Please design a nut that slides inside a square mast and carries a lifting lug. It moves 4 mm up and down with the lug, and a pin through it works a valve in front of the mast.

The mast is 25 mm square inside, with 2.5 mm corner radii. Heights are from the underside of the cap that closes it; the nut is pulled up against that face with up to 1,991 N. The lug comes down through the cap on the axis, 12 mm thick, with an M12 x 1 thread from 27 to 50 mm below. A spring, 18.5 mm outside and 30 mm long when fitted, must push the nut away from the cap. The valve's pin is 5 mm, pressed in, 44 mm below the cap, where it passes through a 5.5 mm cross hole in the lug, and must always point to the front. The nut is loaded from the mast's open foot.

If this nut could turn, its pin would miss the valve. So it is square, 24 mm in the 25 mm mast, and the mast's walls keep it facing forward. The square's corners would measure 33.9 mm across, but the mast's rounded corners leave only 33.3 mm; they are turned down to 32 mm. The nut is made from square C45 bar and zinc-plated.

The nut is 50 mm long, as far as the lug reaches. A 19.5 mm bore, 30 mm deep from the top, holds the whole spring, so the nut's rim can bear on the cap while the spring pushes from inside. Its walls are 2.25 mm at the thinnest, and about 270 mm² carries the pull: 7 MPa.

The lower 20 mm is threaded M12 x 1. The 5 mm pin hole crosses it 6 mm from the foot, 44 mm below the cap.

The model, in build123d:

```python
"""Lug nut. Its foot is on z = 0 and its top, which meets the cap, on z = 50; the front is -Y.

MAST_TOP, LUG_NUT_Z and TRIP_Z are heights over the lips of the lifter's suction cups.
"""

from collections import namedtuple
from math import radians, tan
from build123d import *

Thread = namedtuple("Thread", "d pitch core")
M12_FINE = Thread(12, 1, 11)
Drilling = namedtuple("Drilling", "at way d depth thread length point sink", defaults=(None, 0, 140, 0))
FRONT = (0, -1, 0)
UP = (0, 0, 1)
DOWN = (0, 0, -1)


def tapped(at, way, thread, length, depth=None):
    return Drilling(at, way, thread.core, depth or length + 2 * thread.pitch, thread, length)


def spot_face(at, way, d, depth):
    return Drilling(at, way, d, depth, point=180)


Tube = namedtuple("Tube", "size wall radius")
MAST_TUBE = Tube(30, 2.5, 5)
MAST_TOP = 748
SPRING_PIN_D = 5
MAST_BORE = MAST_TUBE.size - 2 * MAST_TUBE.wall
LUG_NUT, LUG_NUT_L, LUG_NUT_CORNERS = MAST_BORE - 1, 50, 32  # the mast has no inner seam
SPRING_D = 18.5
SPRING_L = 30
LUG_NUT_Z = MAST_TOP - LUG_NUT_L
TRIP_Z = LUG_NUT_Z + 6
SPRING_SEAT, LUG_NUT_TAP = spot_face((0, 0, LUG_NUT_L), DOWN, SPRING_D + 1, SPRING_L), tapped((0, 0, 0), UP, M12_FINE, LUG_NUT_L - SPRING_L + 2)
LUG_NUT_PIN_HOLE = Drilling((0, LUG_NUT / 2, TRIP_Z - LUG_NUT_Z), FRONT, SPRING_PIN_D, LUG_NUT + 1)


def facing(at, way, across=None):
    """A place whose z axis points this way."""
    return Location(Plane(origin=at, x_dir=across, z_dir=way))


def turned(outline, mode=Mode.ADD):
    """Revolves (radius, z) corners about z."""
    with BuildSketch(Plane.XZ) as half:
        Polygon(*outline, align=None)
    revolve(half.sketch, Axis.Z, mode=mode)


def slab(length, width, start, end, radius=0, at=(0, 0), mode=Mode.ADD, on=Plane.XY):
    with BuildSketch(on.offset(start)) as section:
        with Locations(at):
            RectangleRounded(length, width, radius) if radius else Rectangle(length, width)
    extrude(section.sketch, end - start, mode=mode)


def drill(*holes):
    """Drilled, spot-faced and tapped holes, with the drill's point."""
    for h in holes:
        r = h.d / 2
        mouth = [(h.thread.d / 2, 0), (h.thread.d / 2, h.length), (r, h.length)] if h.thread else [(r, 0)]
        mouth = [(h.sink / 2, 0), (r, h.sink / 2 - r)] if h.sink else mouth
        with BuildSketch(Plane(facing(h.at, h.way) * Rot(90, 0, 0))) as half:
            Polygon((0, 0), *mouth, (r, h.depth), (0, h.depth + r * tan(radians(90 - h.point / 2))), align=None)
        revolve(half.sketch, Axis(h.at, h.way), mode=Mode.SUBTRACT)


LUG_NUT_OUTSIDE = [(LUG_NUT_CORNERS / 2 - 1, 0), (LUG_NUT_CORNERS / 2, 1), (LUG_NUT_CORNERS / 2, LUG_NUT_L - 1), (LUG_NUT_CORNERS / 2 - 1, LUG_NUT_L)]

with BuildPart() as nut:
    slab(LUG_NUT, LUG_NUT, 0, LUG_NUT_L)
    turned([(0, 0), *LUG_NUT_OUTSIDE, (0, LUG_NUT_L)], Mode.INTERSECT)
    drill(SPRING_SEAT, LUG_NUT_TAP, LUG_NUT_PIN_HOLE)

result = nut.part
```
